The pump handle of our workshop press ends in a bare steel tube, and the user needs something better to hold. The tube is 20 mm outside and 10 mm inside, painted, with a 1 mm chamfer at its end. Only the last stretch is gripped: one hand, centred about 46 mm below the tube's end, pushing sideways with up to 450 N. A full stroke of the ram takes over 100 swings of the handle, so the hand must not meet an edge.

Hands will be wet with mineral oil, and the air is damp. The grip has to stay put without tools, glue or screws, and go on once the handle is fitted. The tube's open end should be covered too. There is free space all round the handle. Plan for 2,000 a year.

A soft sleeve that holds by its own stretch needs no fastener, so the grip is moulded in rubber. NBR is the choice because mineral oil does not swell it much.

The bore is 19 mm for a 20 mm tube. The rubber stretches by 1 / 19 = 5 % and clamps the paint. The bore is 95 mm deep, which gives a whole hand room, and a closed end 3 mm thick covers the tube's edge.

Outside, the grip swells from 24 mm at its mouth to 27 mm in the middle, to fill the palm, and narrows to 25 mm before a slight flare at the end. As moulded, the wall is 2.5 mm at the mouth and 4 mm at the belly, so the hand never bears on bare steel.

That swelling shape can't be drawn out of a mould endways, so the mould parts along the grip's length. The straight bore needs no draft: the rubber stretches enough to be stripped off its core pin.

The model, in CadQuery:

```python
"""Grip."""

import cadquery as cq

GRIP_D, GRIP_BELLY, GRIP_BORE, GRIP_L, GRIP_END, GRIP_FLARE = 24, 27, 19, 98, 3, 12

grip = (
    cq.Workplane("XZ")
    .moveTo(GRIP_D / 2, 0)
    .threePointArc((GRIP_BELLY / 2, GRIP_L / 2), (GRIP_D / 2 + 0.5, GRIP_L - GRIP_FLARE))
    .lineTo(GRIP_BELLY / 2 - 0.5, GRIP_L)
    .lineTo(0, GRIP_L)
    .lineTo(0, 0)
    .close()
    .revolve(360, (0, 0, 0), (0, 1, 0))
    .faces(">Z")
    .edges()
    .fillet(1)
)
bore = cq.Workplane("XY").circle(GRIP_BORE / 2).extrude(GRIP_L - GRIP_END)
grip = grip.cut(bore)  # stretches over the tube

result = grip
```
